On top of the housing we want a plate that covers its openings, carries four parking columns and lifts off for cleaning while the housing stays shut. It lies on a thin foam seal.

All positions are from the sample well's axis, y to the rear:
- Well collar: 14 mm across, rising through the plate.
- Housing: blind M3 nuts at y = -72, 67 and 169 on the centre line, and a 4 mm stud hole at (-28, 168) to be covered. Its flat top is 148 mm wide and runs from y = -113 to 216.
- Columns: 16 mm across and 30.5 mm high, threaded M3 from below, at (±19, 92) and (±19, 152).
- Parked sample tube: its round tip, under 5 mm across, hangs at y = 104 and reaches 0.5 to 2.1 mm below the plate's top.

A column may be pushed sideways at its top with 50 N. Spills and 70% ethanol are routine. Build rate: 250 a year.

Two sets of screws decide this plate. The housing screws go in from above, so that it comes off without opening the instrument. The column screws go in from below, so the columns leave with it and their heads stay out of the wet. All seven are countersunk, because the plate lies on a seal and its top gets wiped.

An M3 countersink is 1.66 mm deep here and would break through 1.5 mm sheet. In 2.66 mm a land of 1.0 mm remains. A 50 N push makes 50 x 30.5 / 8 = 191 N in a column screw; even on that land alone, 191 / (π x 3.4 x 1.0) is 18 MPa.

Aluminium 5052 is light, and black anodising withstands the cleaning. Laser cutting, then drilling and countersinking in a jig, needs no press tool.

The plate is 80 x 261 mm, 10 mm past the end screws, and covers the stud hole. The well's hole is 16 mm, 1 mm clear of the collar. An 8 mm hole takes the parked tube's tip, which would otherwise hit the plate.

The part in FreeCAD (millimetres):

```python
"""Deck plate. Carries the columns, and comes off from above for cleaning.

The origin lies 124 mm in front of the well's axis (WELL_Y), on the plate's underside; y runs to the rear.
"""

import FreeCAD as App
import Part
from FreeCAD import Vector


def grid(xs, ys):
    return [(x, y) for y in ys for x in xs]


def both(half, middle=0):
    return (middle - half, middle + half)


M3_CLEAR = 3.4
SUNK_HEAD = 6.72  # ISO 10642 M3
DECK, DECK_T, DECK_Y = (80, 261), 2.66, 172.5
WELL_HOLE, PARK_HOLE = 16, 8  # round the well's collar, and for the tip of the parked tube
DECK_SCREWS = grid([0], (52, 191, 293))
WELL_Y, PARK = 124, 104
HEAD_Y = 18
FEET = grid(both(19), both(30, HEAD_Y))
COLUMNS = [(x, WELL_Y + PARK + y) for x, y in FEET]
UP, DOWN = Vector(0, 0, 1), Vector(0, 0, -1)


def deck_blank():
    blank = Part.makeBox(DECK[0], DECK[1], DECK_T, Vector(-DECK[0] / 2, DECK_Y - DECK[1] / 2, 0))
    corners = [e for e in blank.Edges if e.BoundBox.ZLength > DECK_T / 2]
    blank = blank.makeFillet(1, corners)
    for y, d in ((WELL_Y, WELL_HOLE), (WELL_Y + PARK, PARK_HOLE)):
        blank = blank.cut(Part.makeCylinder(d / 2, DECK_T, Vector(0, y, 0)))
    return blank


def countersunk(plate, x, y, z, direction):
    """Cut a screw hole with a 90 degree countersink that starts at z."""
    plate = plate.cut(Part.makeCylinder(M3_CLEAR / 2, DECK_T, Vector(x, y, 0)))
    return plate.cut(Part.makeCone(SUNK_HEAD / 2, 0, SUNK_HEAD / 2, Vector(x, y, z), direction))


deck = deck_blank()
for x, y in COLUMNS:
    deck = countersunk(deck, x, y, 0, UP)
for x, y in DECK_SCREWS:
    deck = countersunk(deck, x, y, DECK_T, DOWN)

result = deck
Part.show(result)
```
